This piece leads the water from the tilting joint into the nozzle and carries the nozzle. 20 a year.

Datum: the point where the tilt axis and the nozzle's axis cross, at a right angle. The joint's pipe end, 65 mm outside and 59 mm inside, faces the datum from 119 mm along the tilt axis. The nozzle's threaded end piece has the same diameters and begins 105 mm along the nozzle's axis. Water flows at 2,400 l/min, with surges to 16 bar. The jet pushes back with 1.6 kN along the nozzle's axis. Both joints are permanent and must not disturb the flow. Foam agents and dirty water pass through, and the outside is exposed to heat and weather. Losses here cost throw, so make the turn as gentle as the space allows.

Water passes a 59 mm bore at 40 / 2.73 = 14.6 m/s, so the turn matters. The shorter leg is 105 mm, which allows a bend of 100 mm radius with 5 mm of straight left there and 19 mm at the joint's end. A mitred corner would be simpler to cut but would cost pressure.

I bend it from one 65 × 3 tube of 316 stainless. It matches both neighbours, so the butt welds leave no step in the bore, and it stands foam agents. At a radius of about 1.5 diameters the tube needs a mandrel, or it would flatten. The ends are trimmed after bending, since no bender can grip 5 mm.

Strength is ample. At the joint, 1.6 kN × 119 mm = 190 N m gives 22 MPa. At 16 bar the hoop stress is 16 MPa, and about 21 where the outside of the bend thins by a quarter. The outside is polished after welding.

CAD program (CadQuery, mm):

```python
"""Nozzle elbow. Origin on the tilt axis, z along the nozzle."""

import cadquery as cq

PIPE_D, PIPE_WALL, PIPE_R = 65, 3, 100
PIPE_BORE = PIPE_D - 2 * PIPE_WALL
TILT_X = -175
SWIVEL_OUT = 56
OUTLET_AT = 105

ELBOW_START = TILT_X + SWIVEL_OUT

path = (
    cq.Workplane("XZ")
    .moveTo(ELBOW_START, 0)
    .lineTo(-PIPE_R, 0)
    .tangentArcPoint((0, PIPE_R), relative=False)
    .lineTo(0, OUTLET_AT)
)

result = (
    cq.Workplane("YZ", origin=(ELBOW_START, 0, 0))
    .circle(PIPE_D / 2)
    .circle(PIPE_BORE / 2)
    .sweep(path)
)
```
